- Job: last housing of a robot wrist, at the end of a 2.4 m arm, where weight counts. It swings about Y and carries the tool's drive along -X. Datum: where these axes cross.
- Swing reducer: face y = -49, spigot 180, 16 M8 on 204, flange 224 across.
- Far support: bearing 60x78x10 behind seal 60x80x7, outer face y = 56; a fixed cheek begins at y = 58.
- Tool reducer: face x = -161, spigot 140, 12 M6 on 158, flange 174 across.
- Gear cartridge with O-ring: 60 mm bore, flange 82x6 seated at x = -120, four M4 on 70.
- Two 57 mm mitre gears mesh at the datum, in grease.
- Zero gauges: a pin finds a notch at (-100, 54, 0); an M12x1.5 gauge sits at (-189, 116, 0), over a 180 mm flange that widens to a 200 mm rim from x = -202.
- Peak torques: 1,950 Nm swing, 1,020 Nm tool. At ±121° a buffer meets it 87 mm off the X axis.
- Towards the arm: stay within radius 116.
- 3,000 a year.

Weight at the arm's end rules out iron, and the closed gear room needs a core. So this is an A356 sand casting, milled at its seats.

The nose is a cylinder of 87 mm radius. That matches the 174 mm reducer flange and gives the buffers the face they expect. The rim round the swing reducer has a radius of 112 mm, which leaves 4 mm in the throat.

The gear room opens toward the swing reducer, so its core can be held at that end. A 2 mm cone at 20° leads the cartridge's O-ring into its bore. Filler and drain lie on opposite sides of the gear room.

A horn 28 mm wide reaches forward over the tool flange, 3 mm clear of it, and holds the gauge.

The metal above and below the cartridge bore is up to 57 mm thick. That costs weight, and the foundry must feed it well.

The model, in build123d:

```python
"""Swing housing."""

import math
from typing import NamedTuple
from build123d import *

X, Y, Z = Vector(1, 0, 0), Vector(0, 1, 0), Vector(0, 0, 1)
PRESS = 0.01
LEAD_IN = 0.5
DRAFT = 2
PUSH = 0.02
LARGE_RING_GRIP = 0.02
PITCH = {3: 0.5, 4: 0.7, 5: 0.8, 6: 1, 8: 1.25, 10: 1.5, 12: 1.75, 16: 2, 20: 2.5, 22: 1.5, 24: 3}  # Coarse threads, but for M22, which is fine
PORT_PITCH = 1.5
RING_LEAD_IN = (2, 20)
GAUGE_REACH, GAUGE_GAP, GAUGE_SPOT, NOTCH = (24, 68), 2, 22, (6, 2, 3)
A5_GAUGE_X = -100
A6_GAUGE_X = -189
NEAR_CHEEK = (-130, -89)
CROSS_SHAFTS = (163.6, 247.6)
NOSE_R, NOSE_RELIEF, A6_OUTPUT, SWING_FAR = 87, 128, 184, 56
SWING_BEARING, SWING_SEAL, SWING_CHAMBER, NOSE_FLANGE_AT = (60, 78, 10), (60, 80, 7), (-44, 34), 120


class Reducer(NamedTuple):
    carrier: float
    carrier_circle: float
    case: float
    flange_d: float
    flange: float
    seat: float
    end: float
    circle: float
    screws: int
    screw: float
    ratio: int


WRIST_REDUCER = Reducer(150, 130, 180, 224, 26, 40, 52, 204, 16, 8, 119)
NOSE_REDUCER = Reducer(116, 76, 140, 174, 3, 23, 43, 158, 12, 6, 75)
CARTRIDGE_D = 60
CARTRIDGE_FLANGE = (82, 6)
CARTRIDGE_CIRCLE = 70
FLANGE_D = 180


class Holes(NamedTuple):
    """A pattern of holes: mouths, the way in, diameter and depth. Kinds: drill, tap, tap through, ream, flat, sunk, notch."""

    at: list
    way: Vector
    d: float
    depth: float
    kind: str = "drill"
    fine: float = 0

    @property
    def pitch(self):
        return self.fine or PITCH.get(self.d, 0)


def frame(origin, z, x=None):
    z = Vector(z)
    return Plane(Vector(origin), x_dir=x or (Y if abs(z.X) > 0.999 else X - z * z.X), z_dir=z)


def polar(r, angle, about=(0, 0)):
    return about[0] + r * math.cos(math.radians(angle)), about[1] + r * math.sin(math.radians(angle))


def circle_of(plane, d, count, height=0, angles=None):
    angles = angles or [(k + 0.5) * 360 / count for k in range(count)]
    return [plane.from_local_coords((*polar(d / 2, a), height)) for a in angles]


def outline(points, plane=Plane.XY):
    """A face through (u, v) corners; (u, v, r) rounds that corner."""
    face = Face(Wire.make_polygon([p[:2] for p in points]))
    for u, v, r in (p for p in points if len(p) == 3):
        face = face.fillet_2d(r, [face.vertices().sort_by_distance((u, v, 0))[0]])
    return plane * face


def spin(profile, plane=Plane.XY, mode=Mode.ADD):
    """Revolves (radius, height) corners about the plane's normal."""
    section = outline(profile, Plane(plane.origin, x_dir=plane.x_dir, z_dir=-plane.y_dir))
    return revolve(section, Axis(plane.origin, plane.z_dir), mode=mode)


def rod(d, start, end, plane=Plane.XY, mode=Mode.ADD):
    return add(Solid.make_cylinder(d / 2, abs(end - start), plane.offset(min(start, end))), mode=mode)


def slab(points, plane, start, end, mode=Mode.ADD, taper=0):
    return extrude(outline(points, plane.offset(start)), abs(end - start), dir=plane.z_dir * math.copysign(1, end - start), taper=taper, mode=mode)


def ridge(points, plane, half, mode=Mode.ADD):
    """A slab with draft each way from the parting plane."""
    for end in (half, -half):
        slab(points, plane, 0, end, mode, -DRAFT if mode == Mode.SUBTRACT else DRAFT)


def seat(plane, d, depth):
    """Cuts a bore with its lead-in; the plane lies in its mouth and looks in."""
    spin([(0, 0), (d / 2 + LEAD_IN, 0), (d / 2, LEAD_IN), (d / 2, depth), (0, depth)], plane, Mode.SUBTRACT)


def ring_lead_in(d):
    """Radius and depth at both ends of the cone that leads an O-ring into a bore."""
    length, angle = RING_LEAD_IN
    return [(d / 2 + length * math.tan(math.radians(angle)), 0), (d / 2, length)]


def drilled_depth(holes):
    return holes.depth + {"tap": 3 * holes.pitch, "ream": 2}.get(holes.kind, 0)


def drill(*patterns):
    cutters = []
    for holes in patterns:
        r, depth = holes.d / 2, drilled_depth(holes)
        profile = [(0, 0), (r, 0), (r, depth), (0, depth)]
        if holes.kind == "tap":
            core = r - holes.pitch / 2
            profile = [(0, 0), (r, 0), (r, holes.depth), (core, holes.depth), (core, depth), (0, depth + 0.36 * core)]
        if holes.kind == "sunk":
            profile = [(0, 0), (2.05 * r, 0), (r, 1.05 * r), (r, depth), (0, depth)]
        if holes.kind == "notch":
            profile = [(0, 0), (NOTCH[0] / 2, 0), (r, NOTCH[0] / 2 - r), (r, depth), (0, depth)]
        cutter = Solid.revolve(outline(profile, Plane.XZ), 360, Axis.Z)
        cutters += [frame(p, holes.way).location * cutter for p in holes.at]
    add(cutters, mode=Mode.SUBTRACT)


def plug_hole(*ports):
    return Holes([port.origin for port in ports], -ports[0].z_dir, 12, 12, "tap", PORT_PITCH)


def gauge_holes(plane, wall):
    """Way and thread for a gauge cartridge; the plane lies under its head and looks out."""
    return [Holes([plane.origin], -plane.z_dir, 12 - PORT_PITCH, wall), plug_hole(plane)]


def gauge_spot(plane, depth=2):
    return Holes([plane.offset(depth).origin], -plane.z_dir, GAUGE_SPOT, depth, "flat")


def notch(plane, reach):
    return Holes([plane.offset(-reach - GAUGE_GAP).origin], -plane.z_dir, *NOTCH[1:], "notch")


A5_AXIS = frame((0, NEAR_CHEEK[1], 0), Y)
A6_AXIS = frame((-A6_OUTPUT, 0, 0), X)
CARTRIDGES = [frame((x, 0, 0), Y) for x in (0, *CROSS_SHAFTS)]
A5_GAUGE_SEAT, A6_GAUGE_SEAT = (frame((x, y + GAUGE_GAP + GAUGE_REACH[0], 0), Y) for x, y in ((A5_GAUGE_X, SWING_FAR - 2), (A6_GAUGE_X, FLANGE_D / 2)))
SWING_FACE, NOSE_END = NEAR_CHEEK[1] + WRIST_REDUCER.seat, A6_OUTPUT - NOSE_REDUCER.seat
SWING_SEATS = {
    "A5 case": (frame((0, SWING_FACE, 0), Y), WRIST_REDUCER.case, 14),
    "seal": (frame((0, SWING_FAR, 0), -Y), *SWING_SEAL[1:]),
    "bearing": (frame((0, SWING_FAR - SWING_SEAL[2], 0), -Y), SWING_BEARING[1] - LARGE_RING_GRIP, SWING_BEARING[2]),
    "A6 case": (frame((-NOSE_END, 0, 0), X), NOSE_REDUCER.case, 22),
    "cartridge": (frame((-NOSE_FLANGE_AT, 0, 0), X), CARTRIDGE_D + PRESS + PUSH, NOSE_FLANGE_AT + SWING_CHAMBER[0] + 1),
}
SWING_PORTS = [frame((0, 12, s * 102), s * Z) for s in (1, -1)]  # Filler and drain of the gear chamber
NOSE_PORT = frame((-127, -NOSE_R - 1, 0), -Y)  # Tell-tale of the dry room behind the A6 reducer
SWING_HOLES = {
    "A5 case": Holes(circle_of(A5_AXIS, WRIST_REDUCER.circle, WRIST_REDUCER.screws, WRIST_REDUCER.seat), Y, 8, 18, "tap"),
    "A6 case": Holes(circle_of(A6_AXIS, NOSE_REDUCER.circle, NOSE_REDUCER.screws, NOSE_REDUCER.seat), X, 6, 14, "tap"),
    "cartridge": Holes(circle_of(SWING_SEATS["cartridge"][0], CARTRIDGE_CIRCLE, 4), X, 4, 7.5, "tap"),
    "A5 notch": notch(A5_GAUGE_SEAT, GAUGE_REACH[0]),
    "gauge spot": gauge_spot(A6_GAUGE_SEAT),
}
SWING_JIG_HOLES = [*(holes for port, depth in zip((*SWING_PORTS, NOSE_PORT), (26, 26, 46)) for holes in (plug_hole(port), Holes([port.origin], -port.z_dir, 8, depth))), *gauge_holes(A6_GAUGE_SEAT, GAUGE_REACH[0])]


def swing_skin(stock=0):
    rim, flat = WRIST_REDUCER.flange_d / 2, SWING_FAR - 2
    with BuildPart() as part:
        rod(2 * NOSE_R, 30, NOSE_END + stock, frame((0, 0, 0), -X, Z))
        ridge([(-NOSE_RELIEF, flat, 4), (0, flat), (0, 100), (-NOSE_RELIEF, 100)], Plane.XY, 100, Mode.SUBTRACT)
        rod(2 * rim + 4, -100, SWING_FACE, CARTRIDGES[0], Mode.SUBTRACT)
        spin([(0, SWING_FACE - stock), (rim, SWING_FACE - stock), (rim, SWING_FACE + 30, 6), (96, SWING_FACE + 44, 10), (92, flat - 5, 14), (56, flat - 2), (54, SWING_FAR + stock), (0, SWING_FAR + stock)], CARTRIDGES[0])
        rod(24, -10, 0, NOSE_PORT)
        for port in SWING_PORTS:
            spin([(0, -12), (14, -12), (12, 0), (0, 0)], port)
        # Horn that holds the A6 gauge over the tool flange
        under, top = FLANGE_D / 2 + 3, A6_GAUGE_SEAT.origin.Y + 2
        ridge([(-NOSE_RELIEF - 4, 80), (-NOSE_RELIEF - 8, 96), (-NOSE_END - 4, top, 8), (A6_GAUGE_X - 10, top), (A6_GAUGE_X - 10, under), (3 - NOSE_END, under, 2), (3 - NOSE_END, 80)], Plane.XY, 14)
    return part.part


def swing_rooms(stock=0):
    """The gear chamber, and the way through the nose."""
    with BuildPart() as part:
        wall, floor = SWING_CHAMBER
        add(Solid.revolve(outline([(0, SWING_FACE - 10), (82, SWING_FACE - 10), (76, floor, 12), (0, floor)]), 360, Axis.Y).split(Plane.YZ.offset(wall)))
        rod(SWING_BEARING[1] - 6, 0, SWING_FAR + 10, CARTRIDGES[0])
        way, room, step = CARTRIDGE_D / 2 - 4, CARTRIDGE_FLANGE[0] / 2 + 2, NOSE_FLANGE_AT + stock
        spin([(0, 40), (way, 40), (way, step), (room, step), (room, 132), (62, 139), (62, NOSE_END + 10), (0, NOSE_END + 10)], frame((0, 0, 0), -X))
    return part.part


with BuildPart() as part:
    add(swing_skin())
    add(swing_rooms(), mode=Mode.SUBTRACT)
    for bore in SWING_SEATS.values():
        seat(*bore)
    mouth, d, _ = SWING_SEATS["cartridge"]
    spin([(0, 0), *ring_lead_in(d), (0, RING_LEAD_IN[0])], mouth, Mode.SUBTRACT)
    drill(*SWING_HOLES.values(), *SWING_JIG_HOLES)

result = part.part
```
